This is the spindle of an optical encoder: it joins a glass disc to the end of a motor's shaft and runs in the encoder's own two bearings, which have 12 mm bores. Distances count rearward from a 14 mm shoulder on the shaft, where a stub of 7.98 mm starts; the stub ends at 11 mm with an M4 thread in its end, and a 2 mm slotted spring pin, 12 mm long, crosses it at 1.6 mm. The bearings fill the space from 3 to 14 mm, the disc (42 mm across, 12 mm bore, 1 mm thick) has its coded face at 16.1 mm, and a fixed board leaves a 24 mm hole round the spindle just behind the bearings. Only the disc's inertia loads it, but any wobble becomes an angle error; 12,000 are made a year.

Runout decides this part, so it is turned from bar, with the bearing journal and the bore in one setting and the disc's seat trued from the journal. Stainless 303 cuts cleanly and does not rust beside the glass.

The journal is 11.98 mm across, with 0.01 mm all round for retaining compound. The bore is 8 mm, which leaves a 2 mm wall. A 14 mm shoulder meets only the rear bearing's inner ring. Behind it, an 18 mm flange carries the disc's coded face and passes inside the board. The disc goes on an 11.9 mm seat, which alone could leave it 0.05 mm off centre, or 0.16° of error at its track's 18 mm radius. So it is centred by its track as the spindle turns in its bearings, and held there until the bond sets.

A slot 2.04 mm wide and 3 mm deep across the front end takes a solid pin, so that the hub cannot slip round. It does not slip over the brief's spring pin, which is 2.3 to 2.4 mm across when free and opens again where it stands out of the stub: up to 0.36 mm too wide for the slot. A wider slot would pass over it, but with play that varies from pin to pin. So the pin must be changed before the hub is made: the shaft's designer is asked for a solid steel pin instead, 2 mm across and 12 mm long, bonded into a reamed hole at the same place in the stub; that leaves about 0.04 mm of play. An M4 screw pulls on a 2 mm web. The web stays 1 mm off the stub's end, so the hub seats on the shaft's shoulder. The screw's head is sunk 4 mm, flush with the rear end.

The model, in build123d:

```python
"""Encoder hub.

z runs forward along the shaft. The shoulder that the brief counts from is at z = -147, and rearward is -z.
"""

from build123d import *

BOND_GAP = 0.02  # for retaining compound
STUB_D = 8
STUB_FROM = -147
STUB_END = -158
CROSS_PIN = (2, 12)  # must become solid: a spring pin's ends open wider than the slot
ENCODER_BEARING = (12, 21, 5)  # 6801
ENCODER_DECK = -161
DISC = (12, 42, 1)
DISC_Z = -163.1  # its coded face
HUB_FLANGE_D = 18
HUB_SEAT = -161
HUB_END = -165
HUB_SLOT = (CROSS_PIN[0] + 0.04, 3)


def half_section(*points):
    """The face that is revolved about z, from its (radius, z) corners."""
    return Face(Wire.make_polygon([(r, 0, z) for r, z in points]))


UPRIGHT = (Align.CENTER, Align.CENTER, Align.MIN)
HUB_D = ENCODER_BEARING[0] - BOND_GAP
HUB_OUTSIDE = [(HUB_D / 2 - 0.4, STUB_FROM), (HUB_D / 2, STUB_FROM - 0.4), (HUB_D / 2, ENCODER_DECK), (7, ENCODER_DECK), (7, ENCODER_DECK - 0.6), (HUB_FLANGE_D / 2, ENCODER_DECK - 0.6),
               (HUB_FLANGE_D / 2, DISC_Z), (DISC[0] / 2 - 0.05, DISC_Z), (DISC[0] / 2 - 0.05, HUB_END + 0.3), (DISC[0] / 2 - 0.35, HUB_END)]
HUB_INSIDE = [(3.75, HUB_END), (3.75, HUB_SEAT), (2.25, HUB_SEAT), (2.25, STUB_END - 1), (STUB_D / 2, STUB_END - 1), (STUB_D / 2, STUB_FROM - 0.3), (STUB_D / 2 + 0.3, STUB_FROM)]

with BuildPart() as hub:
    revolve(half_section(*HUB_OUTSIDE, *HUB_INSIDE), Axis.Z)
    with Locations((0, 0, STUB_FROM - HUB_SLOT[1])):
        Box(HUB_FLANGE_D, *HUB_SLOT, align=UPRIGHT, mode=Mode.SUBTRACT)

result = hub.part
```
